In a cleaning robot, dirty air rises from the roller through a slot in the chassis into a removable dust bin. This part seals the joint between the two.

- Slot in the chassis deck: 16 × 56 mm, corner radius 5 mm. The bin's underside has the same opening, right above it.
- Both faces are flat. With the bin in place they are 1.4 mm apart.
- Free deck round the slot: at least 7 mm on every side.
- Suction inside the joint: up to 11 kPa below the room's pressure.
- The bin is lifted out and put back by hand, straight up and down, and the seal must stay in the robot.
- Dust, hair and some moisture pass through.
- 300,000 pieces a year.

The bin comes down flat on the deck, so the seal only has to be squeezed, never wiped. A ring die cut from closed-cell foam sheet does that at the lowest tool cost, and moisture doesn't soak into it.

The sheet is 2 mm thick. The 1.4 mm gap squeezes it by 0.6 mm, or 30 %, which leaves some reserve for warped faces.

The hole is 16.6 × 56.6 mm, 0.3 mm back from the slot all round, so the foam's edge doesn't stand in the air stream and catch hair. The band is 3.2 mm wide, which makes the outside 23 × 63 mm and keeps it well within the free deck. It is bonded to the chassis and stays there when the bin is lifted out.

The part in build123d (millimetres):

```python
"""Throat gasket."""

import math
from build123d import *

DRAFT = 0.6
THROAT = (7, 23, -28, 28)


def flat(edges):
    face = Face(Wire(edges))
    return face if face.normal_at().Z > 0 else -face


def outline(*corners):
    """A closed sketch through corners (x, y) or (x, y, radius)."""
    points, runs = [Vector(*c[:2]) for c in corners], []
    for k, corner in enumerate(corners):
        p, r = points[k], corner[2] if len(corner) > 2 else 0
        a, b = (points[k - 1] - p).normalized(), (points[(k + 1) % len(points)] - p).normalized()
        half = math.acos(max(-1, min(1, a.dot(b)))) / 2
        runs.append((p + a * (r / math.tan(half)), p + (a + b).normalized() * (r / math.sin(half) - r), p + b * (r / math.tan(half))) if r > 0 else (p,))
    edges = []
    for run, after in zip(runs, runs[1:] + runs[:1]):
        edges += [Edge.make_three_point_arc(*run)] if len(run) == 3 else []
        edges += [Edge.make_line(run[-1], after[0])] if (run[-1] - after[0]).length > 1e-6 else []
    return flat(edges)


def rect(x0, x1, y0, y1, r=0, grow=0):
    (x0, x1), (y0, y1) = sorted((x0, x1)), sorted((y0, y1))
    return outline(*[(x, y, r + grow if r else 0) for x, y in ((x0 - grow, y0 - grow), (x1 + grow, y0 - grow), (x1 + grow, y1 + grow), (x0 - grow, y1 + grow))])


def prisms(sketches, z0, z1, draft=DRAFT, on=Plane.XY):
    """Sketches drawn at z0 and extruded to z1, narrowing by the draft."""
    solids = []
    for face in [f for s in (sketches if isinstance(sketches, list) else [sketches]) for f in s.faces()]:
        solid = Solid.extrude(Pos(0, 0, z0) * face, (0, 0, z1 - z0))
        if draft:
            sides = [f for f in solid.faces() if abs(f.normal_at().Z) < 0.5]
            solid = solid.draft(sides, Plane((0, 0, z0), z_dir=(0, 0, z1 - z0)), draft)
        solids.append(on.location * solid)
    return solids


def pad(sketches, z0, z1, draft=DRAFT, on=Plane.XY):
    add(prisms(sketches, z0, z1, draft, on))


with BuildPart() as gasket:
    pad(rect(*THROAT, 5, 3.5) - rect(*THROAT, 5, 0.3), 0, 2, 0)

result = gasket.part
```
